- Takes the torque from the third carrier of a planetary track drive into the last, most heavily loaded stage.
- z = 0 is the carrier's motor-side face. The carrier is 2.2 mm thick and has a through hole with 15 tooth spaces of module 0.5, 6.8 mm inside and 7.8 mm outside.
- A loose washer, 0.2 mm thick with a 9.4 mm bore, lies on the carrier.
- Three planets of 15 teeth, module 0.5, 20°, shift 0.3, turn round it at 7.8 mm radius, from z = 2.43 to 8.43. They run in a 45-tooth ring at 4:1.
- A bronze stop faces its end at z = 8.35.
- It carries 1.95 N m at peak and about 2.9 N m in a jam, at up to 173 rpm in grease.
- No bearing: the planets centre it. 1,000 a year.

Each of the three meshes carries 1,950 / (3 × 3.9) = 167 N on a small tooth. Over 5.4 mm of full contact between flanks of 1.7 mm radius, the pressure is √(185 × 115,000 / (π × 5.4 × 0.84)) = 1,220 MPa, too much for soft steel. The sun is therefore 16MnCr5, hobbed and case-hardened to 58 HRC over a tough core.

The 15 teeth follow from 4:1 in a 45-tooth ring. They run the full 8.3 mm, so one hobbing pass cuts the gear and its coupling to the carrier. Over the first 2.2 mm the tips are turned down to 7.83 mm. There they press 0.03 mm into the carrier's hole while the flanks carry the torque, so no key or weld is needed.

The far end stops 0.05 mm short of the bronze stop, and chamfers at both ends ease pressing and meshing.

The model, in build123d:

```python
"""Fourth sun."""

import math
from build123d import *

EDGE, LEAD_IN = 0.2, 0.3
MODULE, PRESSURE_ANGLE, BACKLASH = 0.5, 20, 0.03
SUN_TEETH = PLANET_TEETH = 15
SHIFT = 0.3
GEAR_TIP_D = MODULE * (SUN_TEETH + 2 + 2 * SHIFT)
GEAR_ROOT_D = MODULE * (SUN_TEETH - 2.5 + 2 * SHIFT)
WIDE_FACE = 6
CARRIER_T = 2.2
SPLINE_D = 7.8
SPLINE_PRESS = 0.03
SUN_SHORT = 0.1  # a sun ends short of the next carrier
WASHER_T = 0.2


def polar(r, angle):
    return (r * math.cos(math.radians(angle)), r * math.sin(math.radians(angle)))


def spaced(count, phase=0):
    return [phase + 360 * k / count for k in range(count)]


def half_section(*corners):
    """A turned piece's half section through (diameter, z) corners."""
    with BuildSketch(Plane.XZ) as section:
        Polygon(*[(d / 2, z) for d, z in corners], align=None)
    return section.sketch


def flank(teeth, shift, thinning, inner_d, outer_d, steps=4):
    """An involute flank as (radius, degrees from the tooth's middle), outward."""
    alpha = math.radians(PRESSURE_ANGLE)
    base = MODULE * teeth / 2 * math.cos(alpha)
    half = (math.pi / 2 + 2 * shift * math.tan(alpha) - thinning / MODULE) / teeth + math.tan(alpha) - alpha
    first, last = (math.sqrt(max((d / 2 / base) ** 2 - 1, 0)) for d in (inner_d, outer_d))
    rolls = [first + (last - first) * k / steps for k in range(steps + 1)]
    return [(base * math.hypot(1, t), math.degrees(half - t + math.atan(t))) for t in rolls]


GEAR_FLANK = (SUN_TEETH, SHIFT, BACKLASH, GEAR_ROOT_D, GEAR_TIP_D)


def toothed(teeth, shift, thinning, inner_d, outer_d):
    """The outline of a gear, or of the hole in an internal one, with a tooth on +x."""
    side, pitch = flank(teeth, shift, thinning, inner_d, outer_d), 360 / teeth
    with BuildSketch() as outline:
        with BuildLine():
            for a in spaced(teeth):
                rising, falling = ([polar(r, a + hand * off) for r, off in side] for hand in (-1, 1))
                Spline(rising)
                ThreePointArc(rising[-1], polar(outer_d / 2, a), falling[-1])
                Spline(falling[::-1])
                ThreePointArc(falling[0], polar(inner_d / 2, a + pitch / 2), polar(side[0][0], a + pitch - side[0][1]))
        make_face()
    return outline.sketch


def sun_length(face):
    return CARRIER_T + WASHER_T + face - SUN_SHORT


face = WIDE_FACE

length, spigot, over = sun_length(face), SPLINE_D + SPLINE_PRESS, GEAR_TIP_D + 2 * EDGE
with BuildPart() as gear:
    extrude(toothed(*GEAR_FLANK), amount=length)
    revolve(half_section(
        (0, 0), (spigot - 2 * LEAD_IN, 0), (spigot, LEAD_IN), (spigot, CARRIER_T), (over, CARRIER_T),
        (over, length - EDGE - LEAD_IN), (GEAR_TIP_D - 2 * LEAD_IN, length), (0, length)), Axis.Z, mode=Mode.INTERSECT)

result = gear.part
```
